- Stops a hand-turned crank at both ends of its travel, so that the operator's force there doesn't go into the switch mechanism. It also stiffens the 1.5 mm top panel around the shaft.
- Datum: the shaft's axis and the panel's underside; X along the middle of the crank's swing.
- Crank: an arm 12 mm wide, between 19.1 and 23.1 mm below the panel, reaching 46 mm from the axis. It must stop 33.2 degrees either side of X.
- A link on the crank sweeps past 23.3 mm below the panel.
- Load: 19.5 Nm at the shaft, either way.
- Shaft bush: 24 mm in diameter, with a nut 36 mm across flats that clamps against this part.
- Padlock bracket above the panel: its two 4 mm rivets come through at X −21.9, Y −36.3 and X −25.3, Y −47.3.
- A latch passes 35 mm away on the +Y side.
- 1,000 a year.

Both jobs fit one bent plate: the flat part lies under the panel, and a flange turned down across the crank's path does the stopping. It is laser cut and folded from 3 mm steel.

**Notch.** The flange's outer face is 30 mm from the axis, and its notch is 53.6 mm wide. The 12 mm arm then meets an edge at 33.2 degrees, about 40 mm from the axis, with 19.5 / 0.040 = 490 N.

**Legs.** Beside the notch 6.2 mm of flange remains on each side. The arm pushes about 4.4 mm below the notch's roof, aslant, which bends a leg to roughly 220 MPa. Mild steel at 235 would have almost no margin, hence S355.

**Depth.** The flange ends 22.9 mm down: 3.8 mm of the arm's 4 mm bears on it, and the link passes 0.4 mm below.

**Plate.** It extends under the bush and both rivets, so the loads of hand and padlock don't hang on thin sheet.

The model, in FreeCAD:

```python
"""Handle stop. It stiffens the top panel under the bush and the lock bracket. The crank's arm swings in its notch, which keeps the hand's force from the toggle."""

import math
import FreeCAD as App
import Part
from FreeCAD import Vector

SKIN = 1.5
TOP = 285
ROOF = TOP + SKIN
THIN = 2
FLOOR = 38
BAR_Y = 64
THROW = 26
WIPE = 7.5
ARM_PIVOT = Vector(14, 14, 0)
ARM_NOSE = Vector(49, 4, 0)
LUG_PIVOT = Vector(24, 5, 0)
PAD_T = 2
STRAP_T = 3
Z = Vector(0, 0, 1)


def turned(v, angle):
    return App.Rotation(Z, angle).multVec(v)


NOSE_ON = turned(ARM_PIVOT, -THROW) + turned(ARM_NOSE - ARM_PIVOT, WIPE - THROW)
BAR_H = STRAP_T + 2 * PAD_T - NOSE_ON.y
BAR = Vector(FLOOR + BAR_H, BAR_Y, 0)
TOGGLE_Z = 248
LEVER_GAP = 19
GAP = 0.2
UPPER_L = 22
LOWER_L = 26
PAST_CENTRE = 2
LEVER_BACK = 32
LEVER_SWING = 22
LEVER_EAR = Vector(56, -17, 0)
CRANK_R, CRANK_T, CRANK_W, LINK_L = 40, 4, 12, 68
LINK_Z = TOGGLE_Z + LEVER_GAP / 2 + THIN + GAP
CRANK_Z = LINK_Z + THIN + GAP
HUB = Vector(101.5, -37.5, 0)
HUB_ANGLE = -12.5
HUB_T = 3
LOCK_HOLE = (-10, 20)
LOCK_EAR = (LOCK_HOLE[0], -29.2)
LOCK_T = 4
LOCK_RIVETS = [(0, -12), (0, -23.5)]
RIVET_HOLE = 4.3
BUSH_D = 24
STOP_X = 30  # from the shaft to the crank's stop


def ray(start, length, angle):
    return start + turned(Vector(length, 0, 0), angle)


def heading(a, b):
    return math.degrees(math.atan2(b.y - a.y, b.x - a.x)) % 360


def elbow(a, first, b, second):
    """The angle at a between the line to b and the first of two links that join a and b."""
    span = (b - a).Length
    return math.degrees(math.acos((first**2 + span**2 - second**2) / (2 * first * span)))


WRIST = BAR + turned(LUG_PIVOT, -90)
ANCHOR = BAR + turned(LUG_PIVOT, -90 - THROW) + Vector(UPPER_L + LOWER_L, 0, 0)
KNEE_OFF, KNEE_ON = heading(ANCHOR, WRIST) + elbow(ANCHOR, UPPER_L, WRIST, LOWER_L), 180 - PAST_CENTRE
FULCRUM = ray(ANCHOR, LEVER_BACK, (KNEE_OFF + KNEE_ON) / 2)
LEVER_OFF = heading(FULCRUM, ANCHOR) - LEVER_SWING
EAR, EAR_ON = [FULCRUM + turned(LEVER_EAR, LEVER_OFF + turn) for turn in (0, 2 * LEVER_SWING)]
CRANK_OFF, CRANK_ON = [heading(HUB, ear) - elbow(HUB, CRANK_R, ear, LINK_L) for ear in (EAR, EAR_ON)]
HANDLE_ON = CRANK_ON - CRANK_OFF


def outline(*corners):
    """A face from corners (x, y) or (x, y, radius)."""
    points = [Vector(c[0], c[1], 0) for c in corners]
    bends = []
    for i, p in enumerate(points):
        r = corners[i][2] if corners[i][2:] else 0
        a = (points[i - 1] - p).normalize()
        b = (points[(i + 1) % len(points)] - p).normalize()
        angle = a.getAngle(b) / 2
        reach = r / math.tan(angle)
        middle = p + (a + b).normalize() * (r / math.sin(angle) - r)
        bends.append((r, p + a * reach, middle, p + b * reach))
    edges = []
    for i, (r, start, middle, end) in enumerate(bends):
        edges.append(Part.LineSegment(bends[i - 1][3], start).toShape())
        if r:
            edges.append(Part.Arc(start, middle, end).toShape())
    return Part.Face(Part.Wire(edges))


def level(point, z, turn=0):
    return App.Placement(Vector(point.x, point.y, z), App.Rotation(Z, turn))


LOCK_PLACE = level(HUB, ROOF, HUB_ANGLE) * App.Placement(Vector(*LOCK_EAR, 0), App.Rotation())
LOCK_RIVET_POINTS = [LOCK_PLACE.multVec(Vector(x, y, LOCK_T)) for x, y in LOCK_RIVETS]
STOP_PLACE = level(HUB, TOP, (CRANK_OFF + CRANK_ON) / 2)

swing, half = math.radians(HANDLE_ON / 2), 33
foot = CRANK_Z + GAP - TOP

# bent sheet, with an inner radius of its thickness
section = outline(
    (0, 0),
    (STOP_X, 0, 2 * HUB_T),
    (STOP_X, foot),
    (STOP_X - HUB_T, foot),
    (STOP_X - HUB_T, -HUB_T, HUB_T),
    (0, -HUB_T),
)
section.rotate(Vector(0, 0, 0), Vector(1, 0, 0), 90)
section.translate(Vector(0, -half, 0))
stop = section.extrude(Vector(0, 2 * half, 0))

plate = outline((-42, -57, 3), (0, -57, 3), (STOP_X - 12, -half), (STOP_X - 12, half), (-20, half, 3), (-42, -20, 5))
stop = stop.fuse(plate.extrude(Vector(0, 0, -HUB_T))).removeSplitter()

notch_w = 2 * STOP_X * math.tan(swing) + CRANK_W / math.cos(swing)
notch_top = CRANK_Z + CRANK_T + 2.5 - TOP
stop = stop.cut(Part.makeBox(4 * HUB_T, notch_w, 10, Vector(STOP_X - 2 * HUB_T, -notch_w / 2, notch_top - 10)))

stop = stop.cut(Part.makeCylinder(BUSH_D / 2 + 0.3, 3 * HUB_T, Vector(0, 0, -2 * HUB_T)))
for p in LOCK_RIVET_POINTS:
    stop = stop.cut(Part.makeCylinder(RIVET_HOLE / 2, 20, STOP_PLACE.inverse().multVec(p), Vector(0, 0, -1)))

result = stop
Part.show(result)
```
